- Carries the battery of a small walking robot, just below the open top of its body.
- Datum: shelf centre, x to the rear, y to the right.
- Battery: 30 mm along x, 57 mm along y, 15 mm high, 52 g, centred. It is changed by hand, without tools, and may be turned upside down with the robot.
- Two posts in the planes y = ±31, 3 mm thick: 26 mm wide below the shelf and 18 mm wide through and above it.
- Side walls: inner faces at y = ±46.5, 3 mm thick, each with a slot 14.3 × 3.3 mm at x = 0. Their outer faces should stay free of projections.
- A finger must reach a button below from above, so nothing may lie ahead of x = −23. Wires rise at x = 27.
- Quantity: 20 a year.

The load is only 52 g, so the fit around the battery decides the shape. I laser-cut the shelf from 3 mm birch plywood, like any small flat bracket with slots.

A 12 mm hook-and-loop strap holds the pack and opens by hand. It runs through two 3 × 14 mm slots right at the pack's long sides, so it pulls straight down and stays in the shelf when open. The pack's 30 mm, two 3 mm slots and 3 mm of wood outside each make the shelf 42 mm deep. It ends at x = −21 and leaves the button free.

Two mortises, 18.3 × 3.3 mm, drop over the post heads, and the shelf rests on the wider part below, where it is glued.

A 14 mm tab enters each wall. It is 2 mm long, so it ends 1 mm inside the wall's outer face.

The part in CadQuery (millimetres):

```python
"""Battery shelf."""

import cadquery as cq

PLY = 3                              # body
PLAY = 0.3                           # of a tab in its slot
LEAD_IN = 0.8                        # chamfer on the corners of every tab
WALL_PITCH = 96
INSIDE = WALL_PITCH - PLY
SHELF_L = 42
SHELF_TAB, SHELF_TAB_SHORT = 14, 1   # these tabs end inside the wall
BATTERY = (30, 57, 15)
BATTERY_PLAY = 1
POST_PITCH = BATTERY[1] + 2 * BATTERY_PLAY + PLY
POST_HEAD_W = 18
STRAP_SLOT = (3, 14)


def tab_strip(width, height):
    """A strip that ends in tabs, with a lead-in at each corner."""
    return cq.Workplane("XY").rect(width, height).extrude(PLY).edges("|Z").chamfer(LEAD_IN)


def shelf_outline(post_w):
    """A tab toward each wall, and a mortise for each post."""
    tabs = tab_strip(SHELF_TAB, INSIDE + 2 * (PLY - SHELF_TAB_SHORT))
    mortises = (
        cq.Workplane("XY")
        .pushPoints([(0, -POST_PITCH / 2), (0, POST_PITCH / 2)])
        .rect(post_w + PLAY, PLY + PLAY)
        .extrude(PLY)
    )
    return (
        cq.Workplane("XY")
        .rect(SHELF_L, INSIDE)
        .extrude(PLY)
        .edges("|Z")
        .fillet(2)
        .union(tabs)
        .cut(mortises)
    )


strap_x = (BATTERY[0] + STRAP_SLOT[0]) / 2
strap_slots = (                      # the strap stays in these when it is open
    cq.Workplane("XY")
    .pushPoints([(-strap_x, 0), (strap_x, 0)])
    .rect(*STRAP_SLOT)
    .extrude(PLY)
)

result = shelf_outline(POST_HEAD_W).cut(strap_slots)
```
